Design the fixed part of a drone's right tail surface. It plugs onto the fuselage by hand. In its own plane, x runs outward from the apex of the V-tail and y aft from the wing's leading edge, in mm.

Its root is at x 62, from y 559 to 722. The trailing edge runs straight out; the leading edge sweeps back 0.2 per mm, and from x 280 it rounds off, which puts it a further 6 back at x 309. The section is symmetric, 12.5 percent thick. A bonded end cap begins at x 309 and plugs 6 in. The control flap fills the rear 40 from x 63 to 308, turning 25° each way on a tape 0.3 x 15 at y 682; its front face leans back 22°.

Two 6 mm rods at y 598 and 662 enter to x 107. At the root sit a plug 10 x 9 x 5 at y 641 and a 9 x 2.2 spring catch at y 618, 7.7 above the middle, reaching x 88.

The servo, 34 x 30 x 10, lies from x 117 to 151 and y 619 to 649. Its shaft points outward along y 627, its arm drives a pushrod at x 158, and its lugs are at (136, 615) and (136, 653). It goes in from below, under a cover from x 109 to 173, y 608 to 669. Air load: 25 N, 132 from the root. 100 a year.

The load is modest: 25 N x 132 mm = 3.3 N m, which the two rods take into the fuselage. The panel needs light walls and many exact seats, so it is powder-printed in PA12 with a 0.8 mm shell.

Rod sockets run from the root to a rib at x 107, and their 6.2 mm bores are drilled to size. Outboard of the servo a 1 mm web and two more thin ribs hold the shell. The servo's bay has its own walls, screw bosses and a recess that sets the flat cover within 1 mm of the curved skin.

Loose powder trapped in such cells would be dead weight at the tail. The outer end therefore stays open until the cap is bonded on, and ribs and bay walls have windows, so a jet can clear the cells from both ends.

The hinge slot is 0.6 mm high and ends 0.2 mm from the hinge line. Its lips lean forward 10°, which with the flap's 22° leaves room for 25° of throw. The outside is painted.

The model, in build123d:

```python
"""Starboard tail panel. It is drawn as its port twin and mirrored at the end, so in the result outward is -x."""

import math
from functools import cache
from build123d import *

GLUE = 0.1  # bond line
SEAM = 0.2  # gap at the roots, and round what is plugged in
PLAY = 0.5  # round the servo's cover and the catch's spring
LEAD_IN = 0.5  # chamfer at the mouth of each printed seat of a tube, which is drilled to size
THICK, CAMBER, EDGE = 0.13, 0.025, 0.6  # defaults, of the chord, in whose place this panel passes its own; half thickness of the trailing edge
SHELL = 0.8
SURFACE_CHORD = 40
SURFACE_T = 10.4
HINGE_GAP = 1
STRIP_W = 15
STRIP_SLOT, HINGE_NOSE = 0.6, (0.2, 0.7)  # both lips of each slot run up to the hinge line in a V, so that only 0.4 of the strip is free
ARM_R = 12
LINK_L = 55
SERVO_Z = 6.4
LUG_SPOTS, LUG_T = ((-22, -11.5), (-22, 26.5)), 1.6
COVER_X, COVER_Y, COVER_T = (-49, 15), (-19, 42), 1
COVER_HOLES = [(x, y) for x in (-45, 11.5) for y in (-15, 38)]
TAIL_ROOT, TAIL_ROUND_X, TAIL_TIP = 62, 280, 361
TAIL_FRONT, TAIL_SWEEP, TAIL_BACK, TAIL_ROUND, TAIL_THICK = 559, 0.2, 722, 92, 0.125
RUDDER_X, RUDDER_HORN_X = (63, 308), 158
ROD_Y, ROD_D, ROD_X, TAIL_WEB_Y, TAIL_RIBS = (598, 662), 6, (12, 107), 634, (215, 270)
TAIL_END, TAIL_LAP = RUDDER_X[1] + HINGE_GAP, 6  # the tip is bonded on after the panel has been blown clear of powder from both ends
TAIL_PLUG_Y, TAIL_PLUG = 641, (10, 9, 5)
CATCH_AT = (618, 7.7)
CATCH_W = 9
CATCH_T = 2.2
CATCH_X = (-18, -13, -5, 16, 26)  # from the panel's root: nose, both ends of the button, root of the spring, bonded end
PILOT_D = 1.7
UP = (Align.CENTER, Align.CENTER, Align.MIN)
CUT = Mode.SUBTRACT


def sin(angle):
    return math.sin(math.radians(angle))


def cos(angle):
    return math.cos(math.radians(angle))


def steps(first, last, count):
    return [first + (last - first) * k / count for k in range(count + 1)]


def foil_point(u, chord, side, thick=THICK, camber=CAMBER, inset=0.0, edge=EDGE):
    """A point of a NACA four-digit aerofoil at u of its chord, on the upper (1) or lower (-1) face."""
    def at(r):
        v = r * r
        half = 5 * thick * (0.2969 * r - 0.126 * v - 0.3516 * v**2 + 0.2843 * v**3 - 0.1036 * v**4)
        return Vector(v * chord, chord * (4 * camber * v * (1 - v) + side * half) + side * edge * v)

    r = math.sqrt(u)
    way = (at(r + 1e-4) - at(r)).normalized()
    p = at(r) + Vector(way.Y, -way.X) * side * inset
    return p.X, p.Y


def chord_steps(last=1.0):
    return [last * (1 - cos(a)) / (1 - cos(140)) for a in steps(0, 140, 14)]


def foil(x, front, back, inset=0.0, last=1.0, belly=0.0, **shape):
    """A closed aerofoil in the plane x, cut off square at last of its chord; belly deepens its underside."""
    points = []
    for side, places in ((-1, chord_steps(last)[:0:-1]), (1, chord_steps(last))):
        for u in places:
            y, z = foil_point(u, back - front, side, inset=inset, **shape)
            points.append(Vector(x, front + y, z - (side < 0) * belly * min(1, 3 * math.sqrt(u)) * (1 - 0.4 * u)))
    return Wire([Edge.make_spline(points, parameters=list(range(len(points)))), Edge.make_line(points[-1], points[0])])


def rounded_off(x, start, end, depth):
    return depth * (1 - math.sqrt(1 - (0.99 * max(x - start, 0) / (end - start)) ** 2))


def tail_edges(x):
    return TAIL_FRONT + TAIL_SWEEP * (x - TAIL_ROOT) + rounded_off(x, TAIL_ROUND_X, TAIL_TIP, TAIL_ROUND), TAIL_BACK


def tail_foil(x):
    return foil(x, *tail_edges(x), thick=TAIL_THICK, camber=0)


def slab(x=(-2000, 2000), y=(-2000, 2000), z=(-2000, 2000)):
    """The room between pairs of planes."""
    return Solid.make_box(x[1] - x[0], y[1] - y[0], z[1] - z[0], Plane((x[0], y[0], z[0])))


def rod(d, start, end):
    return Solid.make_cylinder(d / 2, (Vector(end) - Vector(start)).length, Plane(start, z_dir=Vector(end) - Vector(start)))


def along_x(d, y, z, first, last):
    return rod(d, (first, y, z), (last, y, z))


def seat_bore(d, mouth, end):
    """A tube's seat, with a lead-in at its mouth."""
    with BuildPart() as bore:
        add(rod(d, mouth, end))
        with Locations(Plane(mouth, z_dir=Vector(end) - Vector(mouth))):
            Cone(d / 2 + LEAD_IN, d / 2, LEAD_IN, align=UP)
    return bore.part


def seat_along_x(d, y, z, mouth, end):
    return seat_bore(d, (mouth, y, z), (end, y, z))


def spot(place, x=0, y=0, z=0):
    return tuple(round(v, 3) for v in (place * Pos(x, y, z)).position)


def servo_place(hinge, droop, underside):
    """The plane of a servo cover under a hinge; underside(y) is the skin's height, from the hinge."""
    fore, aft = -LINK_L + COVER_Y[0] + 9, -LINK_L + COVER_Y[1] - 9
    tilt = math.degrees(math.atan2(underside(aft) - underside(fore), aft - fore))
    z = underside(fore) + (-LINK_L - fore) * math.tan(math.radians(tilt))
    pin_y, pin_z = (ARM_R - SERVO_Z) * sin(tilt), z - (ARM_R - SERVO_Z) * cos(tilt)
    y = -ARM_R * sin(droop) - math.sqrt(LINK_L**2 - (pin_z + ARM_R * cos(droop)) ** 2) - pin_y
    return hinge * Pos(0, y, z) * Rot(tilt, 0, 0)


RUDDER_Y = TAIL_BACK - SURFACE_CHORD
TAIL_HINGE = Pos(RUDDER_HORN_X, RUDDER_Y, 0)
HORN_CHORD = TAIL_BACK - tail_edges(RUDDER_HORN_X)[0]
TAIL_SERVO = servo_place(TAIL_HINGE, 0, lambda y: foil_point(1 + (y - SURFACE_CHORD) / HORN_CHORD, HORN_CHORD, -1, TAIL_THICK, 0)[1])


def cover_prism(grow, low, high):
    with BuildPart() as prism:
        with BuildSketch(Plane.XY.offset(low)):
            with Locations((sum(COVER_X) / 2, sum(COVER_Y) / 2)):
                RectangleRounded(COVER_X[1] - COVER_X[0] + 2 * grow, COVER_Y[1] - COVER_Y[0] + 2 * grow, 4 + grow)
        extrude(amount=high - low)
    return prism.part


@cache
def servo_bay():
    """Walls, ledge and bosses round a servo, before they are trimmed to the skins."""
    with BuildPart() as bay:
        add(cover_prism(1.6, -3, 30))
        add(cover_prism(0.4, COVER_T + 1.5, 31), mode=CUT)
        add(cover_prism(-1.6, -4, 31), mode=CUT)
        with Locations(*[(x, y, 0) for x, y in COVER_HOLES]):
            Box(9, 9, 9, align=UP)
        for (x, y), wall in zip(LUG_SPOTS, COVER_Y):
            add(slab((x - 3, x + 3), sorted((y + math.copysign(3, y - wall), wall - math.copysign(1, y - wall))), (SERVO_Z + LUG_T / 2, 30)))
        add(cover_prism(1.6, -3, 30), mode=Mode.INTERSECT)
        with Locations(*COVER_HOLES):
            Cylinder(PILOT_D / 2, 7.5, align=UP, mode=CUT)
        with Locations(*LUG_SPOTS):
            Cylinder(PILOT_D / 2, SERVO_Z + 6.3, align=UP, mode=CUT)
        add(along_x(7, 12, SERVO_Z + 1, COVER_X[0] - 3, COVER_X[0] + 3), mode=CUT)
    return bay.part


def tail_hollow(x, last, inset=SHELL, setback=0.0):
    """The inside of a panel or its tip, back to y = last; its nose stands further back where the edge sweeps round."""
    front = tail_edges(x)[0] + setback + rounded_off(x, TAIL_ROUND_X, TAIL_TIP, 6)
    return foil(x, front, TAIL_BACK, inset, (last - front) / (TAIL_BACK - front), thick=TAIL_THICK, camber=0)


def tail_room(places, last):
    return Solid.make_loft([tail_hollow(x, last) for x in places])


def window(x, y, high):
    """A slot through a rib, between two planes x."""
    with BuildPart() as opening:
        with BuildSketch(Plane.YZ.offset(x[0])):
            with Locations((sum(y) / 2, 0)):
                SlotOverall(y[1] - y[0], high)
        extrude(amount=x[1] - x[0])
    return opening.part


@cache
def make_port_tail_panel():
    """Its cells run straight through, from the open tip to the servo's bay and to the root."""
    catch, (nose, lip) = Pos(TAIL_ROOT, *CATCH_AT), HINGE_NOSE
    bay_x, slot_y = [RUDDER_HORN_X + x for x in COVER_X], RUDDER_Y - STRIP_W / 2 - 0.5
    with BuildPart() as frame:  # web, rod sockets, ribs, the seat of the hinge and the servo's bay
        add(slab((bay_x[1] + 1, TAIL_END - TAIL_LAP - PLAY), (TAIL_WEB_Y, TAIL_WEB_Y + 1), (-20, 20)))
        for y in ROD_Y:
            add(along_x(ROD_D + 2.6, y, 0, TAIL_ROOT, ROD_X[1] + 1.5))
        add(slab((TAIL_ROOT, bay_x[0] + PLAY), (ROD_Y[1], RUDDER_Y), (-20, 20)))
        add(slab((TAIL_ROOT, bay_x[1]), (spot(TAIL_SERVO, 0, COVER_Y[1], 0)[1], RUDDER_Y), (-20, 20)))
        add(slab((TAIL_ROOT, TAIL_END + 5), (slot_y - 1, RUDDER_Y), (-1.2, 1.2)))
        for x in (ROD_X[1], *TAIL_RIBS):
            add(slab((x, x + 1), (500, 720), (-20, 20)))
        add(slab((TAIL_ROOT, TAIL_ROOT + TAIL_PLUG[0] - 1), (TAIL_PLUG_Y - 6.5, TAIL_PLUG_Y + 6.5), (-4.5, 4.5)))
        add(catch * slab((0, CATCH_X[4] + 1.5), (-6.5, 6.5), (-4, 9)))
        add(TAIL_SERVO * servo_bay())
    with BuildPart() as windows:  # for the jet that clears the powder
        for x in (TAIL_ROOT, ROD_X[1]):
            add(window((x - 1, x + 3), (tail_edges(x)[0] + 6, ROD_Y[0] - 7), 8))
        for x in bay_x:
            add(window((x - 3, x + 3), (TAIL_WEB_Y - 15, TAIL_WEB_Y - 2), 8))
            add(window((x - 3, x + 3), (TAIL_WEB_Y + 2, ROD_Y[1] - 6), 8))
        for x in TAIL_RIBS:
            add(window((x - 1, x + 2), (tail_edges(x)[0] + 6, TAIL_WEB_Y - 3), 9))
            add(window((x - 1, x + 2), (TAIL_WEB_Y + 4, slot_y - 4), 8))
    with BuildPart() as room:
        add([tail_room(places, RUDDER_Y - HINGE_GAP - 1.2) for places in ((TAIL_ROOT + 2, TAIL_ROUND_X), steps(TAIL_ROUND_X, TAIL_END + 3, 4))])
        add(frame.part, mode=CUT)
    with BuildPart() as mouth:  # of the servo's bay
        add(cover_prism(-1, 0.5, 2))
        add(servo_bay(), mode=CUT)
    with BuildPart() as panel:
        add([Solid.make_loft([tail_foil(x) for x in places]) for places in ((TAIL_ROOT, TAIL_ROUND_X), steps(TAIL_ROUND_X, TAIL_END, 4))])
        add(room.part, mode=CUT)
        add(windows.part, mode=CUT)
        add(TAIL_SERVO * cover_prism(PLAY, -5, COVER_T), mode=CUT)
        add(TAIL_SERVO * mouth.part, mode=CUT)
        with BuildSketch(Plane.YZ.offset(TAIL_ROOT - 1)):
            half = [(slot_y, STRIP_SLOT / 2), (RUDDER_Y - nose, STRIP_SLOT / 2), (RUDDER_Y - nose, lip), (RUDDER_Y - HINGE_GAP, SURFACE_T / 2), (RUDDER_Y - HINGE_GAP, 20), (TAIL_BACK + 5, 20)]
            Polygon(*[(y, -z) for y, z in half], *half[::-1], align=None)
        extrude(amount=TAIL_TIP, mode=CUT)
        for y in ROD_Y:
            add(seat_along_x(ROD_D + SEAM, y, 0, TAIL_ROOT, ROD_X[1]), mode=CUT)
        add(slab((0, TAIL_ROOT + 12), (TAIL_PLUG_Y - TAIL_PLUG[1] / 2 - GLUE, TAIL_PLUG_Y + TAIL_PLUG[1] / 2 + GLUE), (-TAIL_PLUG[2] / 2 - GLUE, TAIL_PLUG[2] / 2 + GLUE)), mode=CUT)
        add(catch * slab((-1, CATCH_X[4]), (-CATCH_W / 2 - GLUE, CATCH_W / 2 + GLUE), (-CATCH_T / 2 - GLUE, CATCH_T / 2 + GLUE)), mode=CUT)
        add(catch * slab((-1, CATCH_X[3]), (-CATCH_W / 2 - PLAY, CATCH_W / 2 + PLAY), (-3, CATCH_T / 2 + PLAY)), mode=CUT)
    return panel.part


part = make_port_tail_panel()

with BuildPart() as twin:
    add(part.mirror(Plane.YZ))

result = twin.part
```
